This piece closes the head end of a robot's hydraulic cylinder and hangs the cylinder on its pin. Heights count from the barrel's mouth.
- Barrel: thread M28 × 1.5, 10 mm deep, then a lead-in cone to a 25 mm bore, which is full from 14.7 mm down. The barrel's round end is 34 mm across.
- The piston's stroke ends 19 mm below the mouth, against this piece.
- It seals oil at 21 MPa.
- The barrel carries a valve on one side.
- Pin: 10 mm, 20 mm above the mouth, across the cylinder's axis and square to the way the valve faces. It runs in a bush of 12 mm outside diameter, 14 mm long.
- The pin's fork has a slot 14.4 mm wide, which is closed 17 mm beyond the pin.
- The cylinder pulls with 7.9 kN, pushes with 10.3 kN, and swings on the pin.
- Quantity: ten a year.

Plug, thread and eye are one piece of 7075, so the push reaches the pin without a joint. The pull comes from the barrel through the thread. The thread's heaviest load comes when the piston stands against the barrel's far end, as the oil then presses this piece out of the barrel with the full 10.3 kN: 6.7 mm of full turns give π × 27 × 6.7 / 2 = 284 mm², which carry 10.3 kN at 36 MPa in shear. Most of it is round: it is turned and threaded first, and then the eye is milled from both sides. The threads of cap and barrel start anywhere, so an eye milled without regard to them could hold the pin up to 90° off once the cap is tight. Before the eye is milled, each blank is therefore screwed into its own barrel to its final torque and marked square to the way the valve faces. The eye is milled to that mark, and the two get the same number and stay a pair.

The nose reaches 19 mm into the barrel, where it stops the piston. Its 24.95 mm pilot carries an O-ring groove 22.6 mm across. That leaves 1.2 mm for a 1.5 mm cord, a squeeze of 20%. A relief behind the thread lets the shoulder seat on the barrel's mouth. It is 33 mm across along the pin, but the eye's outline trims it to 28 mm the other way, so it bears on two arcs.

Above a 4 mm collar the piece narrows to 14 mm, 0.2 mm clear of the fork on each side. The eye has a 12 mm radius and so clears the slot's closed end by 5 mm. Beside the 12 mm hole 2 × 6 × 14 = 168 mm² remain, which carry 7.9 kN at 47 MPa.

The model, in CadQuery:

```python
"""Eye cap."""

import math
import cadquery as cq

LEAD = 0.4  # lead-in chamfer of seats, spigots and pins
PLAY = 0.05  # taken off every spigot

# The cap's own z = 0 is the barrel's mouth
BORE = 25
THREAD, PITCH, THREADED = 28, 1.5, 11  # of the cap: diameter, pitch, length
PLUG = 19  # how deep the cap reaches into the barrel
BACK = 17  # from the axis to the face opposite the valve
EYE_WIDTH = 14
EYE_RADIUS = 12
EYE_PIN = 10
HEAD_EYE = 20
BOTH = (-1, 1)


def plug_profile():
    """A barrel cap from its nose up to its shoulder at z = 0: pilot with an O-ring groove, thread, relief."""
    pilot, groove = BORE - PLAY, BORE - 2.4
    return [
        (pilot - 2 * LEAD, -PLUG),
        (pilot, LEAD - PLUG),
        (pilot, 1.5 - PLUG),
        (groove, 1.5 - PLUG),
        (groove, 3.5 - PLUG),
        (pilot, 3.5 - PLUG),
        (pilot, 1.5 - THREADED),
        (THREAD - 1.6, 1.5 - THREADED),
        (THREAD, 2.3 - THREADED),
        (THREAD, -2),
        (THREAD - 2 * PITCH, -2),
        (THREAD - 2 * PITCH, 0),
    ]


def eye_outline():
    """The eye in (y, z), with a hollow on each side where it runs out into the flanks of the head."""
    hollow, y, z = 6.5, EYE_RADIUS + 6.5, 10.5
    foot_y, foot_z = 20, -30
    dy, dz = foot_y - y, z - foot_z
    lean = math.atan2(dy, dz) + math.asin(hollow / math.hypot(dy, dz))  # of the flanks
    end_y, end_z = y - hollow * math.cos(lean), z - hollow * math.sin(lean)
    return (
        cq.Workplane("YZ")
        .moveTo(foot_y, foot_z)
        .lineTo(end_y, end_z)
        .tangentArcPoint((EYE_RADIUS, z), relative=False)
        .lineTo(EYE_RADIUS, HEAD_EYE)
        .threePointArc((0, HEAD_EYE + EYE_RADIUS), (-EYE_RADIUS, HEAD_EYE))
        .lineTo(-EYE_RADIUS, z)
        .tangentArcPoint((-end_y, end_z), relative=False)
        .lineTo(-foot_y, foot_z)
        .close()
    )


head = 2 * BACK - 1
top = HEAD_EYE + EYE_RADIUS + 1  # the blank is 1 mm longer than the finished eye
profile = [(0, -PLUG), *plug_profile(), (head, 0), (head, top), (0, top)]
p = (
    cq.Workplane("XZ")
    .polyline([(d / 2, z) for d, z in profile])
    .close()
    .revolve(360, (0, 0), (0, 1))
)

# The eye is milled to a mark along x, made with the blank tight in its own barrel; the two stay a pair
p = p.intersect(eye_outline().extrude(20, both=True))
for s in BOTH:
    p = p.cut(
        cq.Workplane("XY")
        .box(20 - EYE_WIDTH / 2, 40, 36)
        .translate((s * (20 + EYE_WIDTH / 2) / 2, 0, 22))
    )

# A reamed hole right through, with a lead-in on the side that its pin comes from
pin = EYE_PIN + 2
p = p.copyWorkplane(
    cq.Workplane("YZ", origin=(EYE_WIDTH / 2, 0, HEAD_EYE))
).cskHole(pin, pin + 2 * LEAD, 90)

result = p
```
